This worm turns one axis of a water monitor and must hold it with the power off. We need 600 a year.

Datum: z = 0 where the worm passes nearest the wheel's axis, positive toward the motor.
- Wheel: bronze, 53 teeth, 6.3 mm pitch, 14.5 degree pressure angle, right-hand single start, 14 wide, centres 67 apart.
- Housing bore: 34; the worm is wound in from one end.
- Bearings: 15 × 28 × 7 angular contact, at +53 to +60 and −53.5 to −60.5, with a 0.5 shim inside the second.
- Motor shaft: 8 diameter, tip at +55, with a flat 3 from its centre up to +67. It must carry no thrust.
- Seal bores: 15 beyond the motor-side bearing, 12 beyond the other, whose cover ends at −68.
- Hand wheel: 10 mm hexagon bore, hub face at −69.

The motor gives 2.7 N m and the wheel 43 N m. The worm runs in grease; outside is rain.

The wheel's pitch diameter is 53 × 6.3 / π = 106.3, so 67 mm centres leave 27.7 for the worm. Its lead angle is then atan(6.3 / (π × 27.7)) = 4.1 degrees, low enough to lock. The thread is 31.7 over the tips and passes the 34 bore.

I use 420 stainless against rain and wear. It is turned and threaded soft, then hardened, ground on the journals and polished on the flanks.

The wheel pushes with 43 / 0.053 = 810 N. Shoulders of 19 at ±53 pass this to the bearings. The motor shaft enters a D-shaped bore with 0.04 play and 1 mm free at its tip, so the worm can slide on it. The weakest ring there, 12.5 over 8.1 under a seal groove, has 2,700 / 316 = 9 MPa of shear.

An O-ring groove at each end seals the two bores. A milled hexagon, 9 long, takes the hand wheel.

CAD program (build123d, mm):

```python
"""Worm."""

import math
from build123d import *

MODULE = 2
TEETH = 53
PRESSURE_ANGLE = 14.5
CENTRES = 67
LEAD = 6.3
WHEEL_D = TEETH * LEAD / math.pi
WORM_D = 2 * CENTRES - WHEEL_D
WORM_TIP_D, WORM_ROOT_D = round(WORM_D + 2 * MODULE, 1), round(WORM_D - 2.5 * MODULE, 1)
WORM_HALF, WORM_GROOVE, WORM_SHAFT_D = 18, 1.9, 19
BEARING_BORE = 15
BEARING_D = 28
BEARING_W = 7
BARREL_HALF = 57
BEARING_Z = BARREL_HALF - 4
SHIM_T = 0.5
BEARING_PLATE_T, MOTOR_PLATE_T, COVER_T = 12, 8, 11
MOTOR_Z = BARREL_HALF + BEARING_PLATE_T + MOTOR_PLATE_T
WORM_END = MOTOR_Z - 10.5
STUB_D, HEX_AF, HEX_L = 12, 10, 9
JOURNAL_END = -BEARING_Z - SHIM_T - BEARING_W
STUB_END = -BARREL_HALF - COVER_T - 1
STUB_SEAL_Z, STUB_GROOVE_D, STUB_GROOVE_W = -64.5, 9.5, 2
MOTOR_SEAL_Z, MOTOR_GROOVE_D, JOURNAL_TOP = 63.7, 12.5, BEARING_Z + BEARING_W + 0.5  # this O-ring keeps grease and water from the gearmotor
WORM_OUTSIDE = [(STUB_D - 2, STUB_END - HEX_L), (STUB_D - 0.2, STUB_END - HEX_L + 0.9), (STUB_D - 0.2, JOURNAL_END), (BEARING_BORE - 1, JOURNAL_END),
                (BEARING_BORE, JOURNAL_END + 0.5), (BEARING_BORE, -BEARING_Z), (WORM_SHAFT_D, -BEARING_Z), (WORM_SHAFT_D, -WORM_HALF - 3), (WORM_TIP_D, -WORM_HALF + 1),
                (WORM_TIP_D, WORM_HALF - 1), (WORM_SHAFT_D, WORM_HALF + 3), (WORM_SHAFT_D, BEARING_Z), (BEARING_BORE, BEARING_Z), (BEARING_BORE, JOURNAL_TOP),
                (BEARING_BORE - 0.2, JOURNAL_TOP + 0.5), (BEARING_BORE - 0.2, WORM_END - 0.5), (BEARING_BORE - 1.2, WORM_END)]
SHAFT_D = 8
SHAFT_FLAT = 3
D_BORE_L, D_PILOT_L, D_PLAY = 12.5, 17, 0.04  # the worm slides on the shaft


def half_section(outside, inside=None):
    """What is revolved about z: between two outlines, or from one to the axis."""
    inside = inside or [(0, outside[0][1]), (0, outside[-1][1])]
    with BuildSketch(Plane.XZ) as section:
        Polygon(*[(d / 2, z) for d, z in outside + inside[::-1]], align=None)
    return section.sketch


def groove(d0, d1, z, width):
    return half_section([(d1, z - width / 2), (d1, z + width / 2)], [(d0, z - width / 2), (d0, z + width / 2)])


def shaft_section(play=0):
    with BuildSketch() as section:
        Circle(SHAFT_D / 2 - play)
        split(bisect_by=Plane.YZ.offset(SHAFT_FLAT - play), keep=Keep.BOTTOM)
    return section.sketch


root, out = WORM_ROOT_D / 2, WORM_TIP_D / 2 + 0.5
wide = WORM_GROOVE / 2 + (out - root) * math.tan(math.radians(PRESSURE_ANGLE))
with BuildPart() as turn:
    with BuildLine() as helix:
        Helix(LEAD, LEAD, root)
    with BuildSketch(Plane.XZ):
        Polygon((root, -WORM_GROOVE / 2), (out, -wide), (out, wide), (root, WORM_GROOVE / 2), align=None)
    sweep(path=helix.line, is_frenet=True)
with BuildPart() as worm:
    revolve(Rot(0, 0, 90) * half_section(WORM_OUTSIDE), Axis.Z)
    revolve(groove(STUB_GROOVE_D, BEARING_BORE, STUB_SEAL_Z, STUB_GROOVE_W), Axis.Z, mode=Mode.SUBTRACT)
    revolve(groove(MOTOR_GROOVE_D, BEARING_D, MOTOR_SEAL_Z, STUB_GROOVE_W), Axis.Z, mode=Mode.SUBTRACT)
    for k in range(-4, 4):
        add(Pos(0, 0, k * LEAD) * turn.part, mode=Mode.SUBTRACT)
    with BuildSketch(Plane.XY.offset(STUB_END)):
        Circle(STUB_D)
        RegularPolygon(HEX_AF / 2, 6, major_radius=False, mode=Mode.SUBTRACT)
    extrude(amount=-HEX_L, mode=Mode.SUBTRACT)
    extrude(Pos(0, 0, WORM_END) * shaft_section(-D_PLAY), -D_BORE_L, mode=Mode.SUBTRACT)
    with Locations((0, 0, WORM_END)):
        Hole(SHAFT_FLAT - 0.05, D_PILOT_L)

result = worm.part
```
